Four arms of a crop-spraying drone each have an 8 mm liquid hose running beneath them, and this piece carries the hose near the inner end. The arm is an octagonal aluminium tube, 34 mm across flats with a flat underneath, and the hose's axis should run parallel to it, 37 mm below the arm's axis. The outer part of the arm folds, so the hose must be free to slide lengthways; the piece goes on over the arm's open end before the joint is fitted, must stay where it is put through vibration and chemical spray, and is needed 8,000 times a year.

A rubber loop needs no screw or hole in the arm, and it damps the hose. Pressed EPDM suits the weather and the flat, simple shape.

The upper loop is an octagon, 33.2 mm across flats inside. Stretched over the 34 mm arm it grips by about 2.4 %, and its corners keep it from turning, so the hose stays underneath. Its wall is 2.9 mm.

The lower eye is 8.8 mm across, which leaves the hose 0.4 mm all round. It can slide when the arm folds, so the hanger isn't dragged along. The eye has a 2.6 mm wall.

A web 6 mm wide joins the two loops and sets the 37 mm drop. The whole piece is 8 mm thick, so it has one constant outline and comes straight out of an open mould.

CAD program (build123d, mm):

```python
"""Inner hanger."""

import math
from build123d import *

INNER_AF = 34
OUTER_D = 30
RUBBER_STRETCH = 0.8
HANGER_W = 8
HOSE_DROP = 37
HOSE_D = 8


def tan(angle):
    return math.tan(math.radians(angle))


def polar_xy(radius, angle, side=0):
    """The point at that radius along a heading, and side to the left of it."""
    point = Vector(radius, side).rotate(Axis.Z, angle)
    return point.X, point.Y


def outline(points, plane=Plane.XY, radius=0, inset=0):
    with BuildSketch(plane) as flat:
        clockwise = sum(Vector(a).cross(Vector(b)).Z for a, b in zip(points, [*points[1:], points[0]])) < 0
        Polygon(*(points[::-1] if clockwise else points), align=None)
        if inset:
            offset(amount=-inset, kind=Kind.INTERSECTION)
        if radius:
            fillet(flat.vertices(), radius)
    return flat.sketch


def octagon_corners(across_flats):
    return [polar_xy(across_flats / 2, angle, across_flats / 2 * tan(22.5)) for angle in range(0, 360, 45)]


def octagon(across_flats, plane=Plane.XY):
    return outline(octagon_corners(across_flats), plane)


on_inner_arm = True

with BuildPart() as hanger:
    with BuildSketch():
        with Locations((0, -HOSE_DROP / 2)):
            Rectangle(6, HOSE_DROP)
        with Locations((0, -HOSE_DROP)):
            Circle(HOSE_D / 2 + 3)
            Circle(HOSE_D / 2 + 0.4, mode=Mode.SUBTRACT)
        if on_inner_arm:
            add(octagon(INNER_AF + 5))
            add(octagon(INNER_AF - RUBBER_STRETCH), mode=Mode.SUBTRACT)
        else:
            Circle(OUTER_D / 2 + 2.5)
            Circle((OUTER_D - RUBBER_STRETCH) / 2, mode=Mode.SUBTRACT)
    extrude(amount=HANGER_W / 2, both=True)

result = hanger.part
```
